- Needed: 3,000 a year, one on the nose of a small camera drone, to carry an action camera and a USB-C port. Datum: drone's centre and floor, nose towards -y, mm.
- Stands on a plate whose top is at z 26, with M2 holes at x ±10, y -38 and -46. Screw heads of 3.5 diameter lie at (±9.4, -67.6).
- Action camera, 35 g: two-finger foot for 3 mm mating fingers, M5 cross bolt along x. Knocks of 10 N sideways at the bolt.
- Pilot camera underneath: 14 mm square, tilting about x at y -60.5, z 19.2, reaching 6.5 behind that axis. Its 10 mm lens barrel swings up to 50°. It must not drop below level.
- Port: receptacle 8.94 x 3.16 x 6.5 on a board 12.4 x 6.2 x 1, soldered at its ends. A separate wedge fills the pocket behind the board, stands on the plate and takes the plug's push. Plug bodies are 12.35 x 6.5. A rubber cap with a 10.6 x 4.6 head is lifted by fingernail.
- Nothing above z 50.

A fork, a leaning port and a hollow for a moving camera make undercuts in several directions, so I print it upright with supports. PETG keeps the fork stiff: 10 N on one finger, 8.4 mm above its foot, gives about 5.4 MPa across the layers.

The fork has three 3 mm fingers with 3.2 mm gaps and a 5.2 mm hole. Its axis at y -40 lies between the two rows of flange screws.

The hollow's ceiling is at z 26.2, exactly the level camera's top, so it is also the lower tilt stop. An arch of 5.6 mm radius lets the lens swing up.

The port leans 38° forward with its mouth flush with the hood, so a plug goes fully home. Its board seats on two ledges 6.4 mm wide, with room 1 mm deep beside them for solder. A groove in front admits a fingernail under the cap. The front corners are cut off to clear the screw heads.

The part in FreeCAD (millimetres):

```python
"""Nose mount."""

import math
import FreeCAD as App
import Part
from FreeCAD import Vector

DUCT_H = 8.5
STANDOFF_L = 15
PLATE_T = 2.5
PLATE_Z = DUCT_H + STANDOFF_L
DECK_Z = PLATE_Z + PLATE_T
M2_PRINTED = 2.4
PRINT_PLAY = 0.4
FLANGE_SCREWS = [(x, y) for x in (10, -10) for y in (-38, -46)]
FORK_Y, FORK_Z, FORK_R, FORK_HOLE, FINGER_T, FINGER_GAP = -40, 36, 7.5, 5.2, 3, 3.2  # action camera face: three fingers, M5
FORK_HALF = 1.5 * FINGER_T + FINGER_GAP
FLANGE_T, FLANGE_HALF, HOOD_BLEND = 1.6, 12.4, 0.6
HOOD_HALF, HOOD_ARCH_R, HOOD_ARCH_Z = 9.3, 5.6, 25.4
PORT_Y, PORT_Z, PORT_LEAN = -55.7, 35.5, 38  # the receptacle's mouth, flush with the hood, so that a USB-C plug's 12.35 x 6.5 body goes home
PORT = App.Placement(Vector(0, PORT_Y, PORT_Z), App.Rotation(Vector(1, 0, 0), PORT_LEAN))
USB_W = 8.94
USB_H = 3.16
USB_L = 6.5
USB_PLAY = 0.2
PORT_BOARD = (12.4, 6.2, 1.0)
PORT_LEDGE_W = 6.4
SOLDER_ROOM = 1
PORT_CAP = (10.6, 4.6, 1.4)
NAIL_GROOVE_L, NAIL_GROOVE_W, NAIL_GROOVE_DEPTH = 11, 1.4, 1
SLEEVE_L = 8.6
CAMERA_Z = PLATE_Z - SLEEVE_L / 2
CAMERA_W = 14


def belt(circles):
    """The face inside a belt that runs anticlockwise round circles (x, y, r): r < 0 is a hollow, r = 0 a sharp corner."""
    runs = []
    for (x0, y0, r0), (x1, y1, r1) in zip(circles, circles[1:] + circles[:1]):
        heading = math.atan2(y1 - y0, x1 - x0) - math.asin((r1 - r0) / math.hypot(x1 - x0, y1 - y0))
        way = Vector(math.cos(heading), math.sin(heading), 0)
        right = Vector(math.sin(heading), -math.cos(heading), 0)
        runs.append((Vector(x0, y0, 0) + right * r0, Vector(x1, y1, 0) + right * r1, way))
    edges = []
    for (start, end, way), (following, _, next_way), (x, y, r) in zip(runs, runs[1:] + runs[:1], circles[1:] + circles[:1]):
        edges.append(Part.LineSegment(start, end).toShape())
        if (following - end).Length > 1e-6:
            outward = (way - next_way).normalize()
            edges.append(Part.Arc(end, Vector(x, y, 0) + outward * abs(r), following).toShape())
    return Part.Face(Part.Wire(edges))


def mirrored(half):
    """The circles of a left half, front to rear, followed by their mirror images."""
    return half + [(-x, y, r) for x, y, r in reversed(half) if x]


def across_x(circles, half, x=0.0):
    """A side profile in y and z, as a solid that reaches half to each side of x."""
    face = belt(circles)
    face.Placement = App.Placement(Vector(x - half, 0, 0), App.Rotation(Vector(1, 1, 1), 120))
    return face.extrude(Vector(2 * half, 0, 0))


def blended(half):
    """The side profile of fork and hood, with its upper edges rounded."""
    body = across_x([(-33.3, DECK_Z, 0), (-31.3, 30, -2), (FORK_Y, FORK_Z, FORK_R), (-48.2, 30, 8.7), (-58, 24.6, 7.4), (-65.8, DECK_Z, 0)], half)
    edges = [e for e in body.Edges if e.BoundBox.XLength < 0.01 and e.CenterOfMass.z > DECK_Z + 0.1]
    return body.makeFillet(HOOD_BLEND, edges)


def slot(length, width, y, z, height):
    """An upright slot along x, centred on x = 0, that starts at z."""
    reach = (length - width) / 2
    face = belt([(-reach, y, width / 2), (reach, y, width / 2)])
    face.translate(Vector(0, 0, z))
    return face.extrude(Vector(0, 0, height))


flange_top, ceiling = DECK_Z + FLANGE_T, CAMERA_Z + CAMERA_W / 2

# Fork and hood
mount = blended(HOOD_HALF)
mount = mount.cut(across_x([(-49, flange_top, 0), (-30, flange_top, 0), (-30, 46, 0), (-66, 46, 0)], HOOD_HALF + 1))
mount = mount.fuse(blended(FORK_HALF)).removeSplitter()
for side in (1, -1):
    corner = [Vector(side * 6.8, -66, DECK_Z), Vector(side * 10, -66, DECK_Z), Vector(side * 10, -62.5, DECK_Z)]
    mount = mount.cut(Part.Face(Part.makePolygon(corner + corner[:1])).extrude(Vector(0, 0, 10)))
flange = belt(mirrored([(HOOD_HALF, -55.6, 0), (FLANGE_HALF, -50.6, 0), (FLANGE_HALF - 3, -35.2, 3)]))
flange.translate(Vector(0, 0, DECK_Z))
mount = mount.fuse(flange.extrude(Vector(0, 0, FLANGE_T))).removeSplitter()

# Room for the camera, whose back meets the ceiling when it is level
mount = mount.cut(across_x([(-62.5, PLATE_Z, 0), (-52, PLATE_Z, 0), (-52, ceiling, 0), (-57, ceiling, 0), (-57, ceiling + 0.8, 0), (-62.5, ceiling + 0.8, 0)], CAMERA_W / 2 + PRINT_PLAY))
mount = mount.cut(Part.makeCylinder(HOOD_ARCH_R, 15, Vector(0, -57, HOOD_ARCH_Z), Vector(0, -1, 0)))

# Finger gaps, bolt hole and flange holes
for side in (1, -1):
    mount = mount.cut(across_x([(-43.7, flange_top, 0), (-30, flange_top, 0), (-30, 46, 0), (-58, 46, 0)], FINGER_GAP / 2, side * (FINGER_T + FINGER_GAP) / 2))
mount = mount.cut(Part.makeCylinder(FORK_HOLE / 2, 3 * FORK_HALF, Vector(-1.5 * FORK_HALF, FORK_Y, FORK_Z), Vector(1, 0, 0)))
for x, y in FLANGE_SCREWS:
    mount = mount.cut(Part.makeCylinder(M2_PRINTED / 2, 20, Vector(x, y, PLATE_Z)))

# Port: a seat round the cap, and a groove in front of it that lets a nail under its brim
port_cuts = [
    slot(PORT_CAP[0] + PRINT_PLAY, PORT_CAP[1] + PRINT_PLAY, 0, -NAIL_GROOVE_DEPTH, 3),
    slot(NAIL_GROOVE_L, NAIL_GROOVE_W, -(PORT_CAP[1] + NAIL_GROOVE_W) / 2, -NAIL_GROOVE_DEPTH, 3),
]
# A close way for the receptacle; a pocket for its board, which seats on two ledges, with room for the solder at its ends
port_cuts.append(slot(USB_W + USB_PLAY, USB_H + USB_PLAY, 0, -USB_L, USB_L))
board_w, board_h = PORT_BOARD[0] + PRINT_PLAY, PORT_BOARD[1] + PRINT_PLAY
port_cuts.append(Part.makeBox(board_w, board_h, 10, Vector(-board_w / 2, -board_h / 2, -USB_L - 10)))
solder_w = (board_w - PORT_LEDGE_W) / 2
for x in (-board_w / 2, PORT_LEDGE_W / 2):
    port_cuts.append(Part.makeBox(solder_w, board_h, SOLDER_ROOM, Vector(x, -board_h / 2, -USB_L)))
for tool in port_cuts:
    mount = mount.cut(tool.transformed(PORT.toMatrix()))

result = mount.removeSplitter()
Part.show(result)
```
